Where a drone's leg meets its skid, a fitting must join two 20 mm tubes at right angles. Take the crossing of their axes as datum: the skid runs through, and the leg starts 12 mm above it. The skid has 3.2 mm cross-holes 18 mm to either side of the leg's axis, square to both tubes. The whole joint leans 15 degrees sideways from upright, and the skid, not the fitting, must touch the ground. A hard landing pushes up with 184 N, of which 48 N acts across the leg. Mud, water and stones are normal, and the maker builds 200 a year.

A tube joint this small carries modest loads. At a leg seat ending 42 mm up, the sideways 48 N makes 2 N m. Ground clearance decides the shape.

I mill the tee from a 24 mm thick block of 6061 aluminium. The skid's bore is cut first, while the block is still whole, then the flanks and the leg's bore. Both bores are 20.2 mm, which leaves side walls of 1.9 mm.

The saddle is 52 mm long and is cut off 5 mm below the skid's axis. It still wraps past the tube's middle, so the skid slides in from the end and cannot drop out. Leaning at 15 degrees, the saddle's lowest corner stays about 2 mm above the ground line.

Two M3 bolts hold the skid, so a bent one can be changed. The leg is bonded 30 mm deep. The neck's edges are rounded to 10 mm, which takes off metal where the bore leaves plenty. It is painted.

The part in build123d (millimetres):

```python
"""Skid tee. Its saddle is open below, so that the skid meets the ground."""

from build123d import *

TUBE_PLAY = 0.2
LEG_D = 20
TEE_T, TEE_L, TEE_H, TEE_UNDER, TEE_ROUND, TEE_CORNER, TEE_BOLTS = 24, 52, 42, 5, 10, 4.2, 36
LEG_SPAN = (12, 295)


def both_sides(points):
    return [*points, *[(-x, y) for x, y in reversed(points)]]


def bore(plane, d, depth):
    """A hole in the piece being built, from the plane's origin against its normal."""
    return plane.location * Solid.make_cylinder(d / 2, depth, Plane.XY.offset(-depth))


with BuildPart() as tee:
    with BuildSketch(Plane.YZ) as outline:
        Polygon(*both_sides([(TEE_L / 2, -TEE_UNDER), (TEE_L / 2, TEE_T / 2), (TEE_T / 2, TEE_T / 2), (TEE_T / 2, TEE_H)]), align=None)
        fillet([v for v in outline.vertices() if abs(v.X) < TEE_L / 2 - 1 and v.Y < TEE_H - 1], TEE_CORNER)
    extrude(amount=TEE_T / 2, both=True)
    flanks = [e for e in tee.edges() if abs(e.center().X) > TEE_T / 2 - 0.1 and TEE_T / 2 - 0.1 < e.center().Z < TEE_H - 0.1]
    fillet(flanks, TEE_ROUND)
    add(bore(Plane((0, TEE_L, 0), z_dir=(0, 1, 0)), LEG_D + TUBE_PLAY, 2 * TEE_L), mode=Mode.SUBTRACT)
    with Locations((0, 0, TEE_H)):
        CounterSinkHole((LEG_D + TUBE_PLAY) / 2, LEG_D / 2 + 0.5, TEE_H - LEG_SPAN[0], 90)
    add([bore(Plane((TEE_T, s * TEE_BOLTS / 2, 0), z_dir=(1, 0, 0)), 3.2, 2 * TEE_T) for s in (-1, 1)], mode=Mode.SUBTRACT)

result = tee.part
```
